Two of these hinge a camera platform between the plastic uprights of a motorized head, and each goes in from outside. Measured from the head's middle plane, the platform's metal insert has an M4 thread from 27 to 33 mm and a 6 mm counterbore from there to its face at 34.9 mm; the upright has a 6 mm bore from 35 to 42 mm, and outside it lie a 1 mm shim (12 mm across, 6.05 mm hole) and a spring washer (11 mm across) that needs 0.9 mm of room and, once it has drawn the upright in against the insert, works at 1.0 mm and 55 N. The pin turns with the platform through ±15°, under about 60 N radial load and up to 50 N of extra pull along its axis; a cover closes the space at 49.7 mm, and 6,000 are needed a year, for indoor use.

It is a shoulder screw: one turned piece is thread, bearing and spring stop. Brass runs well in a greased plastic bore and needs no plating.

The journal is 5.96 mm, for 0.04 mm of play in the upright. It continues 1.9 mm into the counterbore and seats on its floor at 33 mm. So the insert's counterbore takes the radial load, and the thread only pulls. Its weakest section is the 3 mm relief behind the shoulder: 105 N of spring and pull gives 15 MPa, on top of the tension from tightening.

Because the shoulder seats metal on metal, the underside of the head always stops at 43.9 mm. That leaves the spring its 0.9 mm, however hard the screw is tightened, and only the spring presses on the upright. The spring's drag on the head reverses with every tilt and could work the screw loose, so a dry threadlocker, applied to the screws beforehand, holds its thread in the insert. A liquid one could reach the upright, which is ABS, and crack it.

The head is 11 mm across, to cover the spring, and 2.4 mm thick, so it ends 3.4 mm inside the cover. A slot 1 mm wide and 1 mm deep takes a screwdriver.

The part in CadQuery (millimetres):

```python
"""Pivot pin. Z is the distance from the head's middle plane. A shoulder screw: it seats in the platform's insert, metal on metal, and turns in the upright."""

import cadquery as cq

EAR_BOSS_Y = 42
RUN = 0.04
LEAD_IN, THREAD_LEAD = 0.3, 0.6  # chamfers
PIVOT_D = 6
PIVOT_THREAD = 4
PIVOT_HEAD_D = 11
PIVOT_HEAD_T = 2.4
PIVOT_TIP_Y, PIVOT_SHOULDER_Y, PIVOT_RELIEF = 26.5, 33, (3, 1.1)
PIVOT_WASHER = (12, 6.05, 1)
PIVOT_SPRING_H = 0.9
DRIVER_SLOT_W, DRIVER_SLOT_DEPTH = 1, 1
PIVOT_HEAD_Y = EAR_BOSS_Y + PIVOT_WASHER[2] + PIVOT_SPRING_H

r, thread_r, top, (neck, neck_l) = (PIVOT_D - RUN) / 2, PIVOT_THREAD / 2, PIVOT_HEAD_Y + PIVOT_HEAD_T, PIVOT_RELIEF

pin = (
    cq.Workplane("XZ")
    .polyline([
        (0, PIVOT_TIP_Y),
        (thread_r - THREAD_LEAD, PIVOT_TIP_Y),
        (thread_r, PIVOT_TIP_Y + THREAD_LEAD),
        (thread_r, PIVOT_SHOULDER_Y - neck_l),
        (neck / 2, PIVOT_SHOULDER_Y - neck_l),
        (neck / 2, PIVOT_SHOULDER_Y),
        (r - LEAD_IN, PIVOT_SHOULDER_Y),
        (r, PIVOT_SHOULDER_Y + LEAD_IN),
        (r, PIVOT_HEAD_Y),
        (PIVOT_HEAD_D / 2, PIVOT_HEAD_Y),
        (PIVOT_HEAD_D / 2, top),
        (0, top),
    ])
    .close()
    .revolve(360, (0, 0), (0, 1))
)
driver_slot = (
    cq.Workplane("XY", origin=(0, 0, top - DRIVER_SLOT_DEPTH))
    .rect(2 * PIVOT_HEAD_D, DRIVER_SLOT_W)
    .extrude(DRIVER_SLOT_DEPTH)
)

result = pin.cut(driver_slot)
```
